Design the carrier that guides a 58 mm cable sleeve up the side of a robot's lower arm. Heights are from the shoulder axis, along the arm.

It is held at one place only: a 45 mm wide, 10 mm thick steel strap at height 800, with M8 threads 76 mm apart across the arm. From its seat on the arm's edge the strap runs 100 mm outward, 90 mm aslant (54° from there) and 30 mm across to the first thread. Two bought saddle clamps sit on its outer face at heights 335 and 750, each with two M6 screws 84 mm apart. These screws are 8 mm long and pass through 1.5 mm of clamp foot. A gas spring moves 3 mm behind the carrier's back plane, so nothing may stick out there.

The sleeve can pull with 200 N at the lower clamp, square to the carrier and away from the arm. The clamp may then move 10 mm. Workshop air, splashes. We build 1,500 a year.

With one strap near the top, the rail is a cantilever. The pull lifts it off the strap's lower edge, so it bends from the screws, 465 mm above the lower clamp. Stiffness decides the thickness. A flat bar 100 × 8 mm would bend 200 × 465³ / (3 × 210,000 × 4,267) = 7.5 mm. At 5 mm thick it would bend 31 mm.

The strap gives way too. It twists over its last 30 mm and, in effect, two thirds of the 90 mm aslant, which moves the clamp 200 × 465 × 90 / (80,000 × 12,900) × 465 = 3.8 mm. Its bending adds 1.2 mm. So with an 8 mm plate the clamp would move 12.5 mm, 2.5 mm too far. The plate is therefore 10 mm thick, the extra 2 mm on its outer face, away from the spring. It bends 3.8 mm, and the clamp moves 8.8 mm. M8 × 20 screws hold it, and fill the strap's 10 mm of thread.

For the clamps alone, 8 mm would do. Their M6 screws enter 6.5 mm, so they find enough thread and don't come through toward the spring. A folded edge would be stiffer, but backward it would strike the spring and forward it would meet the clamps.

So it stays a flat plate, laser-cut from S355, tapped and painted, 620 mm long. At 10 mm thick, stress at the strap's screw holes is about 200 × 465 / 1,367 mm³ = 68 MPa. A width of 100 mm leaves 8 mm beside the centres of the clamp screws.

The part in FreeCAD (millimetres):

```python
"""Cable rail, lying flat: y is the height from the shoulder axis, and z = 0 is the back plane."""

import FreeCAD as App
import Part
from FreeCAD import Vector

CLEARANCE = {8: 9}
SADDLE_SPAN = 42
RAIL_T = 10  # at 8 the lower clamp would move 12.5 mm, the strap's give included
RAIL_HALF, RAIL_Z, SADDLE_Z, STRAP_Z = 50, (245, 865), (335, 750), 800


def oblong(x0, x1, y0, y1, r, t):
    """A sheet on z = 0 with rounded corners."""
    box = Part.makeBox(x1 - x0, y1 - y0, t, Vector(x0, y0, 0))
    corners = [e for e in box.Edges if e.BoundBox.ZLength > t / 2]
    return box.makeFillet(r, corners)


def drill(d, spots):
    """Equal holes, right through the rail."""
    return [Part.makeCylinder(d / 2, RAIL_T + 2, Vector(x, y, -1)) for x, y in spots]


RAIL_SCREWS = drill(CLEARANCE[8], ((-38, STRAP_Z), (38, STRAP_Z)))
SADDLE_SCREWS = drill(6, [(x, z) for z in SADDLE_Z for x in (SADDLE_SPAN, -SADDLE_SPAN)])  # tapped M6

part = oblong(-RAIL_HALF, RAIL_HALF, *RAIL_Z, 6, RAIL_T)
result = part.cut(RAIL_SCREWS + SADDLE_SCREWS)
Part.show(result)
```
